At the undriven end of a belt axis, a pulley turns the belt back. This shaft carries the pulley between two ball bearings and turns with it.

- Pulley: 34 mm wide, 18 mm bore, keyway for a 6 mm key. With a flange disc on each side the stack is 40.8 mm long.
- Bearings: one on each side of the stack, 15 × 35 × 11 mm. Their outer rings slide in their seats, so the inner rings must sit tight.
- Room: the housing is 68 mm over its sides, and nothing may stand out of it.
- Load: up to 1,180 N in each of the belt's two spans, so 2,360 N on the pulley, at 460 rpm.
- Dry indoor air, two shifts.
- 500 a year.

The bearings' inner rings need a tight, true seat, so the shaft is turned from C45 and its two journals are ground to 15 k5.

Between them lies an 18 mm seat, 41 mm long. Its shoulders locate both bearings and leave the pulley stack 0.2 mm of play. The shaft is 66 mm long and so ends 1 mm inside the housing on each side.

A keyway of 28 × 6 mm, 3.5 mm deep, lies in the middle of the seat, inside the pulley's width.

Each bearing takes 1,180 N, 26 mm from the middle. With the load spread over the pulley, the moment there is 1,180 × (26 − 8.5) = 20.7 Nm. On the 14.5 mm round left beside the keyway that is 69 MPa. At the journal's shoulder it is 1,180 × 5.5 mm on 15 mm, or 20 MPa. Both are low for C45.

The model, in CadQuery:

```python
"""Idler shaft."""

import cadquery as cq

LEAD_IN = 0.5
SHAFT_D, SEAT_D, SEAT_L, SHAFT_END, SLIP = 15, 18, 41, 33, 0.02
KEYS = {6: (28, 3.5, 2.8), 5: (20, 3, 2.3)}  # DIN 6885 by width: length, depth in the shaft, depth in the hub
JOURNAL_GRIP = 0.005


def shaft_outline():
    """From one end to the other: pulley seat and bearing journals."""
    journal, seat, c = (SHAFT_D + JOURNAL_GRIP) / 2, (SEAT_D - SLIP) / 2, LEAD_IN
    high = [
        (seat, SEAT_L / 2 - 0.3),
        (seat - 0.3, SEAT_L / 2),
        (journal, SEAT_L / 2),
        (journal, SHAFT_END - c),
        (journal - c, SHAFT_END),
    ]
    return [(r, -z) for r, z in reversed(high)] + high


def keyway(width, d, z):
    length, depth, _ = KEYS[width]
    plane = cq.Plane(origin=(d / 2, 0, z), xDir=(0, 0, 1), normal=(1, 0, 0))
    return cq.Workplane(plane).slot2D(length, width).extrude(-depth)


outline = shaft_outline()
shaft = (
    cq.Workplane("XZ")
    .polyline([(0, outline[0][1]), *outline, (0, outline[-1][1])])
    .close()
    .revolve(360, (0, 0, 0), (0, 1, 0))
    .cut(keyway(6, SEAT_D, 0))
)

result = shaft
```
